A robot's turning column stands on a crossed roller ring. This part holds the ring to the deck. Origin: column axis on the deck's top; front is negative y.

- Ring: 120 outside, 15 high, eight M5 screws on a 105 circle. Its inner ring, 84 across, turns, with its underside 7 up.
- A read head on the deck reaches 44 from the axis, under the ring.
- M6 screws go down into the frame at x ±76, y -87.3 and x ±58, y 76.
- A pulley turns 23 up. Its 6 mm dowel, at radius 69 and 22.5 degrees left of front in mid-travel, ends 20.3 up. It must be stopped at ±123 degrees under 13 N m.
- A belt cover's walls stand at x ±88.1, with M4 screws at y 45 and 72, 11 up.
- The body's front is at y -100; the deck opens at y 90.
- Tilting moment 60 N m. Five a year.

The ring needs a flat, round seat, and its tilting moment must spread to four frame screws. I mill the part from 20 mm 6061 plate and anodise it black. The screws stand 163 mm apart from front to back and about 134 from side to side, so 60 N m loads a pair with about 450 N at most.

A 120 mm bore, 13 deep, centres the ring and leaves a 7 mm floor, tapped M5 right through. A 90 mm hole in that floor frees the turning inner ring and the read head, and still supports the outer ring from 90 to 120.

The M6 heads sink 5 mm into counterbores. Two reamed holes at radius 69 take 6 mm dowels, 128 degrees either side of mid-travel, so the dowels touch at 123. At 13 N m they meet with about 190 N.

The sides stand at ±88 and are tapped M4 for the cover. Toward the front such a load needs no solid block, so five 34 mm pockets, 16 deep from below, take out about 0.2 kg and leave the top closed.

CAD program (build123d, mm):

```python
"""Turntable plate."""

import math
from build123d import *

X = Vector(1, 0, 0)
Z = Vector(0, 0, 1)
CUT = Mode.SUBTRACT
SIDES = (1, -1)
PITCH = {1.6: 0.35, 3: 0.5, 4: 0.7, 5: 0.8, 6: 1.0, 8: 1.25, 12: 1.75}
CLEAR = {1.6: 1.8, 3: 3.4, 4: 4.5, 5: 5.5, 6: 6.6, 8: 9, 12: 12.5}
LEAD_IN = 0.4  # chamfer at the mouth of a bore
PRESS = 0.02  # interference of a dowel or a pressed ring
RANGES = {"waist": (-120, 120), "shoulder": (-60, 45), "elbow": (-90, 90), "wrist pitch": (-90, 90), "wrist roll": (-90, 90)}
OVERRUN = 3  # degrees from the end of a range to its stop
FRONT = -100
BACK = 240
DECK_Z = 690
SKIN = 1.5
PANEL_T = 1.2
BAR = 20
WALL = SKIN + PANEL_T
POST_Y = (FRONT + WALL + BAR / 2, BACK - WALL - BAR / 2)
BEARER_X = 58
TABLE_HALF, TABLE_T, TABLE_FLOOR, TABLE_HOLE, TABLE_CORNER = 88, 20, 7, 90, 8
TABLE_SCREWS = [(s * 76, POST_Y[0]) for s in SIDES] + [(s * BEARER_X, 76) for s in SIDES]
TABLE_POCKET, TABLE_POCKET_DEPTH, TABLE_POCKET_RADIUS, TABLE_POCKET_ANGLES = 34, 16, 80, range(216, 325, 27)  # they lighten it from below
RING_D = 120
RING_T = 15
RING_OUT_CIRCLE = 105
RING_SCREWS = 8
PULLEY_Z = DECK_Z + TABLE_FLOOR + RING_T + 1
WAIST_STOP_RADIUS, WAIST_STOP_ANGLE, WAIST_STOP = 69, 292.5, (6, 12)  # a dowel under the pulley meets two in the plate
COVER_SCREWS = (45, 72)
COVER_SCREW_Z = 11


def polar(r, angle, centre=(0, 0)):
    return (centre[0] + r * math.cos(math.radians(angle)), centre[1] + r * math.sin(math.radians(angle)))


def circle_of(d, count, first=0, centre=(0, 0)):
    return [polar(d / 2, first + k * 360 / count, centre) for k in range(count)]


def slab(x0, x1, y0, y1, z0, z1, radius=0, mode=Mode.ADD):
    """A block, with its upright edges rounded."""
    with BuildSketch(Plane.XY.offset(min(z0, z1))) as outline:
        with Locations(((x0 + x1) / 2, (y0 + y1) / 2)):
            RectangleRounded(abs(x1 - x0), abs(y1 - y0), radius) if radius else Rectangle(abs(x1 - x0), abs(y1 - y0))
    extrude(outline.sketch, abs(z1 - z0), mode=mode)


def outline(points, radius=0, plane=Plane.XY):
    """A polygon with rounded corners, as a sketch."""
    with BuildSketch() as sketch:
        Polygon(*points, align=None)
        if radius:
            fillet(sketch.vertices(), radius)
    return plane * sketch.sketch


def turned(profile, mode=Mode.ADD):
    """Revolves a profile of (diameter, z) about Z."""
    revolve(outline([(d / 2, z) for d, z in profile], plane=Plane.XZ), Axis.Z, mode=mode)


def cut_round(points, d, z0=-1, z1=30):
    with Locations(*[(x, y, (z0 + z1) / 2) for x, y in points]):
        Cylinder(d / 2, z1 - z0, mode=CUT)


def chamfered_bore(d, z0, z1, low=LEAD_IN, high=LEAD_IN):
    turned([(0, z0), *[(d + 2 * low, z0)] * bool(low), (d, z0 + low), (d, z1 - high), (d + 2 * high, z1), (0, z1)], CUT)


def hole(at, along, d, depth, **more):
    """A drilled hole; depth is that of its full diameter."""
    return dict(at=Vector(at), along=Vector(along), d=d, depth=depth, **more)


def tapped(at, along, size, depth, through=False):
    run_out = (2 if through else 0) * PITCH[size]
    return hole(at, along, round(size - PITCH[size], 2), depth + (0.5 if through else 3 * PITCH[size]), tap=size, tap_depth=depth + run_out)


def reamed(at, along, d, depth):
    return hole(at, along, round(d - 0.2, 1), depth + 1, ream=d)


def drill(holes):
    tools = []
    for h in holes:
        r = h.get("ream", h["d"]) / 2
        wall = [(r, 0), (r, h["depth"]), (0, h["depth"] + 0.6 * r)]
        if "tap" in h:
            wall = [(h["tap"] / 2, 0), (h["tap"] / 2, h["tap_depth"])] + ([(r, h["tap_depth"]), *wall[1:]] if h["tap_depth"] < h["depth"] else [(0, h["tap_depth"])])
        if "countersink" in h:
            wall = [(h["countersink"] / 2, 0), (r, h["countersink"] / 2 - r), *wall[1:]]
        tool = Solid.revolve(Face(Wire.make_polygon([(x, 0, z) for x, z in [(0, 0), *wall]])), 360, Axis.Z)
        tools.append(Plane(h["at"], z_dir=h["along"]) * tool)
    add(tools, mode=CUT)


def stop_angles(joint, middle, radius, reach):
    """Where the two stops of a joint stand; reach is from their middle or face to the middle of the dowel that meets them."""
    low, high = RANGES[joint]
    more = OVERRUN + 2 * math.degrees(math.asin(reach / 2 / radius))
    return middle + low - more, middle + high + more


TABLE_SIDE_HOLES = [tapped((s * TABLE_HALF, y, COVER_SCREW_Z), -s * X, 4, 9) for s in SIDES for y in COVER_SCREWS]
TABLE_RING_HOLES = [tapped((x, y, TABLE_FLOOR), -Z, 5, TABLE_FLOOR, True) for x, y in circle_of(RING_OUT_CIRCLE, RING_SCREWS, 22.5)]
TABLE_SEAT, TABLE_SEAT_D = TABLE_T - 5, 11  # the counterbores of its screws
TABLE_THROUGH = [hole((x, y, TABLE_SEAT), -Z, CLEAR[6], TABLE_SEAT + 0.5) for x, y in TABLE_SCREWS]
TABLE_POCKETS = [polar(TABLE_POCKET_RADIUS, a) for a in TABLE_POCKET_ANGLES]
WAIST_STOP_PROUD = PULLEY_Z - DECK_Z - TABLE_T - 0.3
WAIST_STOP_DEPTH = WAIST_STOP[1] - WAIST_STOP_PROUD
TABLE_STOPS = [polar(WAIST_STOP_RADIUS, a) for a in stop_angles("waist", WAIST_STOP_ANGLE, WAIST_STOP_RADIUS, WAIST_STOP[0])]
TABLE_STOP_HOLES = [reamed((x, y, TABLE_T), -Z, WAIST_STOP[0] - PRESS, WAIST_STOP_DEPTH) for x, y in TABLE_STOPS]

with BuildPart() as plate:
    slab(-TABLE_HALF, TABLE_HALF, FRONT, TABLE_HALF, 0, TABLE_T, TABLE_CORNER)
    chamfered_bore(RING_D, TABLE_FLOOR, TABLE_T, 0)
    cut_round([(0, 0)], TABLE_HOLE)
    cut_round(TABLE_SCREWS, TABLE_SEAT_D, TABLE_SEAT, TABLE_T)
    cut_round(TABLE_POCKETS, TABLE_POCKET, 0, TABLE_POCKET_DEPTH)
    drill(TABLE_THROUGH + TABLE_SIDE_HOLES + TABLE_RING_HOLES + TABLE_STOP_HOLES)

result = plate.part
```
